Four of these parts join the upper and lower side tubes of a mulcher's protective cage. The two tubes are 25 mm in diameter and run parallel, fore and aft. The upper one's axis lies 191 mm above the lower one's and 56 mm nearer the machine's middle. The machine weighs 3.4 kN and is lifted by the cage; if it rolls over, that weight may land on one of these parts. Branches scrape along the outside. At four a machine, the need is 800 a year.

The axes are √(191² + 56²) = 199 mm apart, so the part is a short straight link, leaning inward by 16 degrees. Round tube fits the cage and gives branches no edge to catch.

I use 22 × 2 mm S355 tube. It is slightly thinner than the 25 mm cage tubes, so its whole end lands on them and leaves room for the weld. With 126 mm² of steel, the full 3.4 kN along the tube gives 27 MPa, and a tube this short is far from buckling. The hard case is a roll-over that lands across its middle. With the ends taken as free to turn, the moment is 3400 × 199 / 4 = 169,000 N·mm; on a section modulus of 577 mm³ that gives 293 MPa, against a yield of 355 MPa. So it carries the resting weight with a margin of 1.2, but a hard fall onto a stone or stump may bend it.

It is sawn to 185 mm, and both ends are notched to a 25 mm saddle in the same direction, because the cage tubes are parallel. The saw cut lies 7 mm from each cage tube's axis, which leaves the tips of the saddle blunt instead of sharp. The gap there is about 1 mm, which the weld fills.

The part in build123d (millimetres):

```python
"""Side strut, drawn upright: z runs along it from the lower cage tube's axis (RAIL) to the upper one's (RING), and x points ahead."""

from build123d import *

AHEAD, BACK, LEFT, RIGHT, UP, DOWN = (Vector(v) for v in ((1, 0, 0), (-1, 0, 0), (0, 1, 0), (0, -1, 0), (0, 0, 1), (0, 0, -1)))
CAGE_D = 25
STRUT_D = 22
STRUT_WALL = 2
RING_Z = 584
RING_Y = 292
RAIL_Z = 393
RAIL_Y = 348


def rod(d, start, way, length, mode=Mode.ADD):
    add(Solid.make_cylinder(d / 2, length, Plane(Vector(start), z_dir=way)), mode=mode)


def pierce(d, way, points, reach=9):
    for p in points:
        rod(d, Vector(p) - way * reach, way, 2 * reach, Mode.SUBTRACT)


def sawn_tube(d, wall, length):
    with BuildPart() as tube:
        with BuildSketch():
            Circle(d / 2)
            Circle(d / 2 - wall, mode=Mode.SUBTRACT)
        extrude(amount=length)
    return tube.part


SIDE_STRUT = Vector(0, RING_Y - RAIL_Y, RING_Z - RAIL_Z)
d = STRUT_D
wall = STRUT_WALL
span = SIDE_STRUT.length
short = 7
way = AHEAD

with BuildPart() as tube:
    with Locations((0, 0, short)):
        add(sawn_tube(d, wall, span - 2 * short))
    pierce(CAGE_D, way, [(0, 0, 0), (0, 0, span)], 30)

result = tube.part
```
